A UPS has a square display unit that the user pulls out, turns and pushes back. This part is its front and sides. Datum: centre of the pocket's floor; x right, y up, z toward the viewer, in mm.

- The pocket is 78 square at the front, 77.7 at its floor, and 16 deep. The unit's face is flush with the front.
- A rear plate fills z = 0 to 2.
- The circuit board's front is at z = 8. Tapping screws, 2.2 mm, come from behind at (±31, 31) and (±10.5, -22.6).
- The LCD is 67 x 41, centred at (0, 5.8), with its face at z = 13.3; 59 x 37 must show.
- Three keys, 20 x 2.6, stand at x = -21, 0, 21, y = -28.2. Their common strip, 1.3 thick, lies against the front wall's back and has 1.66 holes at the same x, y = -16.7.
- A tinted window, 72 square and 0.5 thick, lies flush.
- Fingers pull on the sides and press keys with about 3 N.
- Flame-retardant; 20,000 a year.

Openings, bosses and pegs all lie along one direction, so this is a simple two-part injection mould in ABS V0.

The housing is 76 mm square at the back and narrows by 1° a side to 75.5 mm. That is draft for the mould and clearance in the pocket. The sides are 1.8 mm thick. The front is 2.3 mm, less a 0.5 mm recess for the window, so it is 1.8 mm there too and cools evenly.

The view opening is 59 x 37 mm and hides the LCD's edges by 4 mm at the sides and 2 mm above and below. The keys share one slot of 63 x 3.4 mm: they are only 1 mm apart, and separate openings would leave webs too thin to mould.

Four bosses reach back to the board at z = 8 and take the screws. Three 1.5 mm pegs pass through the key strip and are heat-staked to 2.6 mm heads, which saves three tiny screws. The pegs are moulded plain, because 2.6 mm heads would catch in the steel, and the strip's 1.66 mm holes would not go over them. Each peg is 3.1 mm long: 1.3 mm for the strip, and 1.8 mm that melts into a head 0.6 mm thick.

The model, in OpenSCAD:

```openscad
// Display housing.

$fn = 96;

BEZEL = 28;
POCKET_Z = 12;
DISPLAY = 76;
DISPLAY_T = BEZEL - POCKET_Z;
PLATE_T = 2;
DISPLAY_WALL = 1.8;
INNER_Z = 13.7;
LCD_Z = 8;
WINDOW = 72;
WINDOW_T = 0.5;
VIEW = [59, 37];
VIEW_Y = 5.8;
KEY_XS = [-21, 0, 21];
KEY_Y = -28.2;
KEY_SLOT = [63, 3.4];
KEY_BAR_Y = -16.7;
KEY_T = 1.3;
PEG = 1.5;
STAKE_D = 2.6;
STAKE_T = 0.6;
DISPLAY_SCREWS = [[-31, 31], [31, 31], [-10.5, -22.6], [10.5, -22.6]];

eps = 0.01;


// A block that rises from its base and narrows as it goes.
module drafted(at, size, height, taper = 0, r = 1, chamfer = 0) {
    side = height - chamfer;
    translate(at)
        hull()
            for (x = [-1, 1], y = [-1, 1])
                translate([x * (size[0] / 2 - r), y * (size[1] / 2 - r), 0]) {
                    cylinder(h = side, r1 = r, r2 = r - side * tan(taper));
                    if (chamfer > 0)
                        cylinder(h = height, r = r - height * tan(taper) - chamfer);
                }
}


// Round bosses or cored holes that rise or hang from z and narrow as they go.
// Their wide end reaches eps past z.
module pins(spots, d, z, height, taper = 0.5) {
    tip = d / 2 - abs(height) * tan(taper);
    for (p = spots)
        translate([p[0], p[1], z])
            mirror([0, 0, height < 0 ? 1 : 0])
                translate([0, 0, -eps])
                    cylinder(h = abs(height) + eps, r1 = d / 2, r2 = tip);
}


module housing() {
    inner = DISPLAY - 2 * DISPLAY_WALL;
    recess = WINDOW + 0.4;
    through = DISPLAY_T - INNER_Z + 2 * eps;

    difference() {
        union() {
            difference() {
                drafted([0, 0, PLATE_T], [DISPLAY, DISPLAY], DISPLAY_T - PLATE_T,
                        taper = 1, r = 1.2, chamfer = 0.4);
                drafted([0, 0, PLATE_T - eps], [inner, inner], INNER_Z - PLATE_T + eps,
                        taper = 1, r = 0.8);
                drafted([0, 0, DISPLAY_T - WINDOW_T], [recess, recess], WINDOW_T + eps, r = 0.7);
                drafted([0, VIEW_Y, INNER_Z - eps], VIEW, through, r = 0.5);
                drafted([0, KEY_Y, INNER_Z - eps], KEY_SLOT, through, r = 0.5);
            }
            pins(DISPLAY_SCREWS, 5, INNER_Z, LCD_Z - INNER_Z);
        }
        pins(DISPLAY_SCREWS, 1.8, LCD_Z, INNER_Z - LCD_Z);
    }
}


// pegs, moulded plain; what stands out of the key strip melts into the stake heads
module pegs() {
    length = KEY_T + STAKE_T * pow(STAKE_D / PEG, 2);
    for (x = KEY_XS)
        translate([x, KEY_BAR_Y, INNER_Z - length])
            cylinder(h = length + eps, d = PEG);
}


union() {
    housing();
    pegs();
}
```
